- One of the two long sides of a cargo drone's frame; 200 a year, used outdoors.
- Datum: mid-length, mid-height; x aft, y up.
- Inner face: five cross members, 12 mm thick and 70 high, at x = -248, -108, 108, 226 and 366, each on two M6 screws at y = ±25. They must stay square.
- Outer face: two arm blocks, each on six M6 at |x| = 161, 183, 205, y = ±27, and two 6 mm pins at |x| = 194. Leads pass at x = ±168.
- Also outside: M6 rests at x = ±59 and an M4 antenna holder at x = -287, all at y = ±20; antenna cables at x = -264.
- Nose tray inside: M4 screws at x = -391 and -308, y = 0.
- Plates above and below: M5 at x = -84, 0, 84.
- Legs below: long M6 screws from above at x = ±356, ±376.
- Load: rotors lift 450 N at x = ±806, 639 mm outboard of the beam's mid-thickness.

Two rotors lifting 450 N at 806 mm bend the beam with 363 N m at its middle. I mill it from 6061-T6 flat bar, 800 x 70 x 16 mm, because every neighbour wants a flat face and a thread or hole in it.

Pockets from the inner face leave a 3 mm web and 7 mm flanges. Solid lands stay where screws pass. In bending, the weakest section is at mid-length, where M5 threads pierce both flanges: 363,000 / 5640 mm³ = 64 MPa, against a yield of about 276.

The rotors also lift 639 mm outboard, so each arm block twists the beam with 450 x 0.639 = 288 N m, which the cross members on either side of it take. The weakest way there is the 24 mm long pocket ahead of the front block. If all the twist went through it, its flanges, 63 mm apart, would each be pushed sideways by 4570 N: 4570 x 12 / 299 mm³ = 183 MPa. That is the beam's highest stress, and still under yield.

Grooves 12.2 mm wide and 1 mm deep locate the cross members and hold them square. Their screw heads are sunk in the outer face, and those of the arm blocks in the inner face. A 54 x 34 mm slot passes the leads between the block's screws. The leg screws run through the full height, where there are no pockets.

Everything is symmetrical about mid-height, so one piece serves left and right. The faces are milled first; the edge holes are drilled in a jig.

The model, in CadQuery:

```python
"""Side beam."""

import cadquery as cq

CLEAR = {3: 3.4, 4: 4.5, 5: 5.5, 6: 6.6, 8: 9, 10: 11}
CBORE = {5: (9.5, 5), 6: (11, 6.5), 8: (15, 3)}  # diameter, depth
ROOT_PIN = (6, 3.6, 24)
BEAM_OUT, BEAM_T, BEAM_H, BEAM_L = 175, 16, 70, 800
BEAM_WEB, BEAM_FLANGE, POCKET_R = 3, 7, 7
BEAM_POCKETS = [(-346, -316), (-239, -215), (-136, -117), (-99, -68), (-50, 50), (68, 99), (117, 136), (235, 346)]
BEAM_SLOT = (168, 54, 34)  # cable way: centre, length, height
PACK_Y, BAY_HALF = (-178, 296), 70
CROSS_Y = [PACK_Y[0] - BAY_HALF, PACK_Y[0] + BAY_HALF, -PACK_Y[0] - BAY_HALF, PACK_Y[1] - BAY_HALF, PACK_Y[1] + BAY_HALF]
CROSS_SCREW_Z = 25
HOUSING_W, HOUSING_DEPTH = 12.2, 1  # grooves in the beams locate the cross members and hold them square
SKIN_Y = (-84, 0, 84)
BLOCK_SCREWS, BLOCK_SCREW_Z = (-14, 8, 30), 27  # along the beam from where the arm's axis meets its outer face; above and below mid-height
BLOCK_PIN_Y = 19  # two pins take the thrust's twist across the block's base
CRADLE_Y = 59
CRADLE_SCREW_Z = 20
LEG_TOP_Y = 366
LEG_SCREW_Y = 10
NOSE_SCREW_Y = (-391, -308)
ANTENNA_Y = -264
ANTENNA_SCREW_Y = -287

BEAM_CROSS_HOLES = [(y, z) for y in CROSS_Y for z in (-CROSS_SCREW_Z, CROSS_SCREW_Z)]
BEAM_ROOT_HOLES = [(s * (BEAM_OUT + y), z) for s in (-1, 1) for y in BLOCK_SCREWS for z in (-BLOCK_SCREW_Z, BLOCK_SCREW_Z)]
BEAM_PIN_HOLES = [(s * (BEAM_OUT + BLOCK_PIN_Y), z) for s in (-1, 1) for z in (-BLOCK_SCREW_Z, BLOCK_SCREW_Z)]
BEAM_TAPS = {m: [(y, z) for y in row for z in (-CRADLE_SCREW_Z, CRADLE_SCREW_Z)] for m, row in ((6, (-CRADLE_Y, CRADLE_Y)), (4, [ANTENNA_SCREW_Y]))}
BEAM_LEG_HOLES = [s * (LEG_TOP_Y + y) for s in (-1, 1) for y in (-LEG_SCREW_Y, LEG_SCREW_Y)]
COAX_HOLE = 10


def make_side_beam():
    beam = cq.Workplane("XY").box(BEAM_L, BEAM_H, BEAM_T, centered=(True, True, False))
    for start, end in BEAM_POCKETS:
        pocket = (
            cq.Workplane("XY")
            .center((start + end) / 2, 0)
            .rect(end - start, BEAM_H - 2 * BEAM_FLANGE)
            .extrude(BEAM_T - BEAM_WEB)
            .edges("|Z")
            .fillet(POCKET_R)
        )
        beam = beam.cut(pocket)
    slots = (
        cq.Workplane("XY")
        .pushPoints([(-BEAM_SLOT[0], 0), (BEAM_SLOT[0], 0)])
        .slot2D(*BEAM_SLOT[1:])
        .extrude(BEAM_T)
    )
    grooves = (
        cq.Workplane("XY")
        .pushPoints([(y, 0) for y in CROSS_Y])
        .rect(HOUSING_W, BEAM_H)
        .extrude(HOUSING_DEPTH)
    )
    beam = beam.cut(slots).cut(grooves)

    top = cq.Workplane("XY", origin=(0, 0, BEAM_T))
    bottom = cq.Workplane(cq.Plane(origin=(0, 0, 0), xDir=(1, 0, 0), normal=(0, 0, -1)))
    beam = beam.copyWorkplane(top).pushPoints(BEAM_CROSS_HOLES).cboreHole(CLEAR[6], *CBORE[6])
    beam = beam.copyWorkplane(bottom).pushPoints(BEAM_ROOT_HOLES).cboreHole(CLEAR[6], *CBORE[6])
    for m, spots in BEAM_TAPS.items():
        beam = beam.copyWorkplane(top).pushPoints(spots).hole(m)
    beam = beam.copyWorkplane(top).pushPoints([(ANTENNA_Y, 0)]).hole(COAX_HOLE)
    beam = beam.copyWorkplane(top).pushPoints(BEAM_PIN_HOLES).hole(ROOT_PIN[0])
    beam = beam.copyWorkplane(top).pushPoints([(y, 0) for y in NOSE_SCREW_Y]).hole(CLEAR[4])

    for s in (-1, 1):
        edge = cq.Workplane(cq.Plane(origin=(0, s * BEAM_H / 2, BEAM_T / 2), xDir=(1, 0, 0), normal=(0, s, 0)))
        beam = beam.copyWorkplane(edge).pushPoints([(y, 0) for y in SKIN_Y]).hole(5, BEAM_FLANGE)
    return beam.copyWorkplane(edge).pushPoints([(x, 0) for x in BEAM_LEG_HOLES]).hole(CLEAR[6], BEAM_H)


result = make_side_beam()
```
